This cover closes the top and nose of a small camera quadcopter, frames its camera and lets 6 W of heat out from a video transmitter below; 200 are needed a year, for outdoor use. With y to the rear from the aircraft's centre and z up from the ground, it slides on from the front over a body 22.2 mm to each side at y = -72 and 27.4 mm at y = -16 (from y = -54 back it widens below z = 49, to 38 mm), and is held by two M3x6 screws from below at x = ±11, y = -62, into 4 mm inserts in a face at z = 21.5, and by an M3x10 from behind through a 6 mm post whose front face is at y = 50, at z = 90. It must clear a 24 mm lens hood, 33 to 36 mm ahead of its pivot, that tilts 10 to 30 degrees up about y = -72, z = 55, two 8.5 mm antennas rising from (±14.3, -27.4, 78) to (±27.5, -3, 99.5), and a 13.5 x 7.5 mm USB way on the left at y = 7, z = 64.

The cover has to slide over the body, leave the lens free and let heat out. At 200 a year a mould for this wrapped shape would not pay, so it is powder-printed in PA12 and painted.

- **Shell:** 2 mm thick, running 0.6 to 0.7 mm clear of the body's flanks, so it slides on without scraping the paint. The nose is open round the lens hood.
- **Front screws:** two pads fill the gap to the body's face. Each leaves 2 mm under the screw head, so an M3x6 reaches 4 mm into its insert.
- **Tail:** a lug meets the post at y = 50 and holds an M3 insert. The M3x10 passes the 6 mm post and fills its 4 mm.
- **Heat:** eleven triangular openings give about 6.6 cm² in the roof.
- **Antennas:** they pass through 9.5 mm notches, which stay 0.5 mm clear of them.
- **Edges:** where an opening runs out through the sloping shoulder it would leave a feather edge, which is rounded to 0.5 mm so that it prints.

CAD program (build123d, mm):

```python
"""Canopy."""

import functools
from build123d import *

WALL = 2
SECTIONS = 20  # of each loft
CANOPY_ROWS = [
    (-103, (14, 26), (18, 46), (17.5, 66), (12, 71)),
    (-88, (16.5, 22), (22, 48), (21, 75), (14, 82)),
    (-72, (20, 18.5), (25, 48), (23, 79), (14, 89)),
    (-54, (24, 16.5), (28, 47), (24, 82), (14, 93)),
    (-35, (26, 16.5), (30, 46), (24.5, 85), (14, 95.5)),
    (-16, (26, 16.5), (30.5, 46), (24.5, 86), (14, 96)),
    (3, (26, 16.5), (30.5, 46), (24.5, 86), (14, 96)),
    (22, (26, 16.5), (30.5, 46), (25.5, 87), (17, 96)),
    (42, (26, 16.5), (31, 46), (28.5, 88), (20, 96.5)),
    (62, (26, 16.5), (29, 46), (26.5, 90), (20, 97)),
    (83, (24, 16.5), (27, 46), (24, 91), (18, 97.5)),
]
CANOPY_RADII = (6, 30, 7, 8)
CHIN_Z = 21.5
CANOPY_SIDE = [(-102, 12, 0), (-54.5, 12, 0), (-54.5, 34.5, 1), (-70, 25.5, 10), (-83, 27, 2), (-81, 60, 10), (-74, 66, 12), (-16, 75, 1.5),
               (-26.7, 49.3, 1), (-11, 49.3, 3), (20, 76, 1.5), (8, 85, 2), (-14, 85, 0), (-14, 86.5, 0), (44, 87.5, 0), (81, 91, 2), (81, 105, 0), (-87, 105, 0)]
SPINE_SLOT = [(16.5, -17, 1.5), (40, -17, 0), (40, 68, 0), (17.5, 20, 6)]  # in plan
SPINE_SLOT_Z = 85
CANOPY_LIP_R = 0.7
FEATHER_ANGLE, FEATHER_R = 58, 0.5  # an opening that runs out through the sloping shoulder would leave a feather edge: it is rounded
VENT_HALF = 3.5
VENTS = [(-12.5, -1, -66, -74, -86), (-12.5, 1, -45, -56, -64), (-12.5, -1, -27, -34, -45),
         (-11, -1, 43, 36, 27), (-11, 1, 59, 51, 43), (-11, -1, 77, 70, 61),
         (0, 1, -29, -38, -46), (0, -1, -11, -18, -28), (0, 1, 8, -2, -9), (0, -1, 26, 19, 9), (0, 1, 43, 33, 27)]
CHIN_SCREWS = [(-11, -62), (11, -62)]
CHIN_PAD, CHIN_GRIP = 11, 2
LUG_Z, LUG_W, LUG_LENGTH = 90, 8, 6.5
CLEAR = {2: 2.4, 3: 3.4}
INSERT_HOLE_DEPTH = 5
LEAD_IN = 0.4
PACK = (43.5, 80, 43.5)
PACK_Z = 6.5
PACK_PLAY = 0.5
WELL_TOP = PACK_Z + PACK[2] + PACK_PLAY
BOARD_T = 1.6
GROMMET_LIP = 1.5
SPACER_H = 3
STACK_Z = WELL_TOP + 6
ESC_Z = STACK_Z + GROMMET_LIP
FC_Z = ESC_Z + BOARD_T + 2 * GROMMET_LIP + SPACER_H
FC_SOCKETS = {"controller": 0, "radio": 12, "satellite": -8, "video": 8.5, "usb": 7}  # on a circuit board under the cover; only the USB socket's y is used here
USB_Z, USB_ROOM = FC_Z - 1.6, (13.5, 7.5)  # room for the largest USB-C grip, 12.35 x 6.5
STUB_FROM, STUB_TO = Vector(14.3, -27.4, 78), Vector(27.5, -3, 99.5)
STUB_D = 8.5
POST_Y = 50
UP = (Align.CENTER, Align.CENTER, Align.MIN)
DOWN = (Align.CENTER, Align.CENTER, Align.MAX)


def flipped(point, side):
    """The point on the left (1) or right (-1) side."""
    x, y, z = point
    return Vector(side * x, y, z)


def aimed(start, end, side):
    """A plane at start whose z runs to end and whose x is level, on that side."""
    axis = flipped(end - start, side)
    return Plane(flipped(start, side), x_dir=Vector(0, 0, 1).cross(axis), z_dir=axis)


def outline(corners):
    """A face through corners (u, v, radius)."""
    with BuildSketch() as sketch:
        Polygon(*[corner[:2] for corner in corners], align=None)
        for u, v, radius in corners:
            if radius:
                fillet(sketch.vertices().sort_by_distance((u, v, 0))[0], radius)
    return sketch.sketch


def across(face, half=60):
    """A side outline drawn out to both sides."""
    with BuildPart() as prism:
        with BuildSketch(Plane.YZ):
            add(face)
        extrude(amount=half, both=True)
    return prism.part


def even(rows, count):
    """Rows of numbers at even steps of the first, on smooth curves through the given rows that never overshoot them."""
    rates = [[(v - u) / (b[0] - a[0]) for u, v in zip(a, b)] for a, b in zip(rows, rows[1:])]
    slopes = [rates[0], *([2 * p * q / (p + q) if p * q > 0 else 0 for p, q in zip(a, b)] for a, b in zip(rates, rates[1:])), rates[-1]]
    steps = []
    for i in range(count):
        at = rows[0][0] + (rows[-1][0] - rows[0][0]) * i / (count - 1)
        k = max(j for j, row in enumerate(rows[:-1]) if row[0] <= at)
        h = rows[k + 1][0] - rows[k][0]
        t = (at - rows[k][0]) / h
        steps.append([(1 + 2 * t) * (1 - t) ** 2 * a + t * (1 - t) ** 2 * h * p + t * t * (3 - 2 * t) * b + t * t * (t - 1) * h * q
                      for a, b, p, q in zip(rows[k], rows[k + 1], slopes[k], slopes[k + 1])])
    return steps


def hull_section(y, half, radii, wall):
    """A convex outline across y with round corners, moved in by wall."""
    corners = [Vector(x, y, z) for x, z in half + [(-x, z) for x, z in half[::-1]]]
    arcs = []
    for before, here, after, radius in zip(corners[-1:] + corners, corners, corners[1:] + corners[:1], radii + radii[::-1]):
        a, b = (before - here).normalized(), (after - here).normalized()
        centre = here + (a + b) * (radius / a.cross(b).length)
        touch = [here + way * (centre - here).dot(way) for way in (a, b)]
        arcs.append([centre + (point - centre).normalized() * (radius - wall) for point in (touch[0], here, touch[1])])
    return Wire([edge for arc, following in zip(arcs, arcs[1:] + arcs[:1]) for edge in (Edge.make_three_point_arc(*arc), Edge.make_line(arc[2], following[0]))])


def hull(rows, radii, wall=0, count=SECTIONS):
    """A smooth solid along y through eight-sided sections with round corners; with wall, the room inside it."""
    flat = [(y, *(v for corner in half for v in corner)) for y, *half in rows]
    return Solid.make_loft([hull_section(y, list(zip(v[::2], v[1::2])), radii, wall) for y, *v in even(flat, count)])


def feather_edges(part):
    """The edges at which two faces meet as a thin wedge."""
    normals = {}
    for face in part.faces():
        for edge in face.edges():
            normals.setdefault(edge, []).append(face.normal_at(edge @ 0.5))
    return ShapeList(edge for edge, pair in normals.items() if 180 - pair[0].get_angle(pair[-1]) < FEATHER_ANGLE)


def insert_hole(d, depth=INSERT_HOLE_DEPTH):
    """The hole for a heat-set insert, from z = 0 down, with its lead-in."""
    r = (d + 1) / 2
    with BuildPart() as hole:
        with BuildSketch(Plane.XZ):
            Polygon((0, 0), (r + LEAD_IN, 0), (r, -LEAD_IN), (r, -depth), (0, -depth), align=None)
        revolve(axis=Axis.Z)
    return hole.part


def upright(points, z):
    return [Location((x, y, z)) for x, y in points]


def rearward(xs, y, z):
    return [Location((x, y, z), (-90, 0, 0)) for x in xs]


def usb_room():
    """The way of the USB plug through the left side."""
    with BuildPart() as room:
        with BuildSketch(Plane.YZ):
            with Locations((FC_SOCKETS["usb"], USB_Z)):
                RectangleRounded(*USB_ROOM, 0.5)
        extrude(amount=40)
    return room.part


@functools.cache
def make_canopy():
    with BuildPart() as canopy:
        add(hull(CANOPY_ROWS, CANOPY_RADII))
        add(hull(CANOPY_ROWS, CANOPY_RADII, WALL), mode=Mode.SUBTRACT)
        add(across(outline(CANOPY_SIDE)), mode=Mode.INTERSECT)
        fillet(canopy.faces().filter_by(GeomType.PLANE).sort_by(Axis.Y)[0].edges(), CANOPY_LIP_R)
        with BuildSketch(Plane.XY.offset(SPINE_SLOT_Z)):
            add(outline(SPINE_SLOT))
            mirror(about=Plane.YZ)
        extrude(amount=20, mode=Mode.SUBTRACT)
        for side in (1, -1):
            with Locations(aimed(STUB_FROM, STUB_TO, side)):
                Cylinder(STUB_D / 2 + 0.5, 40, align=UP, mode=Mode.SUBTRACT)
        with BuildSketch(Plane.XY.offset(75)):
            for x, way, rear, apex, front in VENTS:
                add(outline([(x - way * VENT_HALF, rear, 0.3), (x + way * VENT_HALF, apex, 0.3), (x - way * VENT_HALF, front, 0.3)]))
        extrude(amount=30, mode=Mode.SUBTRACT)
        fillet(feather_edges(canopy.part).filter_by(lambda e: e.length > WALL), FEATHER_R)
        add(usb_room(), mode=Mode.SUBTRACT)

        # Pads in the chin and a lug under the tail
        with BuildPart(mode=Mode.PRIVATE) as pads:
            with Locations(*upright(CHIN_SCREWS, CHIN_Z)):
                Cylinder(CHIN_PAD / 2, 8, align=DOWN)
            with Locations((0, POST_Y - LUG_LENGTH / 2, LUG_Z - LUG_W / 2)):
                Box(LUG_W, LUG_LENGTH, 15, align=UP)
            add(hull(CANOPY_ROWS, CANOPY_RADII, WALL / 2), mode=Mode.INTERSECT)
        add(pads.part)
        with Locations(*upright(CHIN_SCREWS, CHIN_Z)):
            Cylinder(CLEAR[3] / 2, CHIN_GRIP, align=DOWN, mode=Mode.SUBTRACT)
        with Locations(*upright(CHIN_SCREWS, CHIN_Z - CHIN_GRIP)):
            Cylinder(3.2, 8, align=DOWN, mode=Mode.SUBTRACT)
        with Locations(*rearward([0], POST_Y, LUG_Z)):
            add(insert_hole(3), mode=Mode.SUBTRACT)
    return canopy.part


result = make_canopy()
```
